Guests must see a delivery robot's state from any side, as an even band of coloured light round its waist. This part closes half the circle and goes on from the side. Radii are from the robot's axis, heights from the top edge of the lower cover.

- The lower cover's top edge spans radius 240 to 244.
- The upper shell starts at a height of 23.3 mm, outside radius 240, wall 3 mm.
- LEDs stand at radius 211, 11.5 mm high, 17 mm apart.
- Posts of white ABS, 8 mm deep and 2 mm wide, reach radius 235.5 and a height of 19.9 mm. They stand 5 and 85 degrees to either side of the half's middle.
- The band must stay in place when the lower cover is off, must not creep round, and must let no bare light out above.
- It takes knocks from luggage.
- 2,000 are needed a year.

An even glow needs a scattering wall some way from the lamps. Opal polycarbonate does the scattering and stands knocks. Its inner face lies 28 mm from the LEDs, more than their 17 mm pitch, so the spots run together.

At the posts the glow is not yet even, and will not be as long as they are white. They end just over 3 mm behind the wall. White ones hide the LEDs on their far side, so a stripe about 15 mm wide at each post loses some 40% of its direct light. Their designer is therefore asked for clear ABS instead of white, at the same size. The posts are one moulding with the carrier behind the LEDs, so all of it becomes clear. Clear posts pass or mirror about nine tenths of the hidden light onto the same stripe, which then lacks only a tenth of 40%, or 4%, and the opal wall blurs what unevenness is left. The model below draws only the ring, whose shape stays the same with clear posts.

The visible band is 22.5 mm high. It leans inward from radius 243.6 to 240.2, which joins the two covers and gives the tool its draft. The wall is about 2.9 mm thick.

At the top a tongue rises 4.5 mm, most of it inside the upper shell, with about 0.5 mm of play. It hides the gap and traps the ring. The shoulder under it comes to rest on the posts when the lower cover is off.

Two keys, 1.4 mm wide, lie just inside the middle pair of posts and stop the ring creeping round. Each half ends 0.25 mm short of the centre plane at its foot and 0.5 mm short at its top, which gives the ends their draft. One tool makes both halves.

The part in CadQuery (millimetres):

```python
"""Light ring. Heights run from the floor: the lower cover's top edge lies at z = 222.5."""

from math import radians, sqrt, tan
import cadquery as cq

BOTH = (-1, 1)
WALL, SEAM, DRAFT = 3, 0.5, tan(radians(1))
SKIRT_TOP = 222.5
TONGUE_H = 4.5
RING_FOOT, RING_TOP, RING_R = SKIRT_TOP + 0.05, 245, 243.6
KEY_W, KEY_H = 1.4, 9
SHOULDER_R, SHOULDER_Z, TAPER = 205, 880, 0.7
FLARE_Z, FLARE_R = 540, 1600
RING_POST_AT = 40
QUARTERS = (45, 135, 225, 315)


def turned(points):
    """A solid of revolution about z from (radius, z) corners."""
    return (
        cq.Workplane("XZ")
        .polyline(points)
        .close()
        .revolve(360, (0, 0, 0), (0, 1, 0))
        .rotate((0, 0, 0), (0, 0, 1), 180)
    )


def drafted(origin, size, radius, depth, draft=DRAFT):
    """A rounded rectangle that grows by the draft along z."""
    w, h = size
    grow = depth * draft
    foot = cq.Sketch().rect(w, h).vertices().fillet(radius)
    top = cq.Sketch().rect(w + 2 * grow, h + 2 * grow).vertices().fillet(radius + grow)
    return (
        cq.Workplane("XY", origin=origin)
        .placeSketch(foot, top.moved(cq.Location(cq.Vector(0, 0, depth))))
        .loft()
    )


def light_ring_mould():
    """Half the diffuser. It lies on the lower cover, or on the posts while that is off, and its tongue stands inside the upper shell."""
    top_r, tip = body_r(RING_TOP), RING_TOP + TONGUE_H
    neck = body_r(tip) - WALL - 0.5
    half = (
        cq.Workplane(cq.Plane(origin=(SEAM / 2, 0, RING_FOOT), xDir=(0, 1, 0), normal=(1, 0, -0.6 * DRAFT)))
        .rect(3 * RING_R, 3 * RING_R)
        .extrude(2 * RING_R)
    )
    skin = turned([(0, RING_FOOT), (RING_R, RING_FOOT), (top_r, RING_TOP),
                   (neck + 0.8, RING_TOP), (neck, tip), (0, tip)]).intersect(half)
    room = turned([(0, RING_FOOT - 1), (RING_R - 2.8, RING_FOOT - 1), (top_r - 2.3, RING_TOP - 4),
                   (neck - 1.7, RING_TOP - 1.5), (neck - 2.2, tip + 1), (0, tip + 1)])
    key = drafted((neck + 2, 0, RING_TOP - KEY_H), (7, KEY_W), 0.3, KEY_H)  # two keys lie between two of the posts
    for s in BOTH:
        room = room.cut(key.rotate((0, 0, 0), (0, 0, 1), s * (QUARTERS[0] - RING_POST_AT - 0.5)))
    return skin.cut(room)


def body_r(z):
    flare = FLARE_R - sqrt(FLARE_R ** 2 - max(FLARE_Z - z, 0) ** 2)
    return SHOULDER_R + (SHOULDER_Z - z) * tan(radians(TAPER)) + flare


result = light_ring_mould()
```
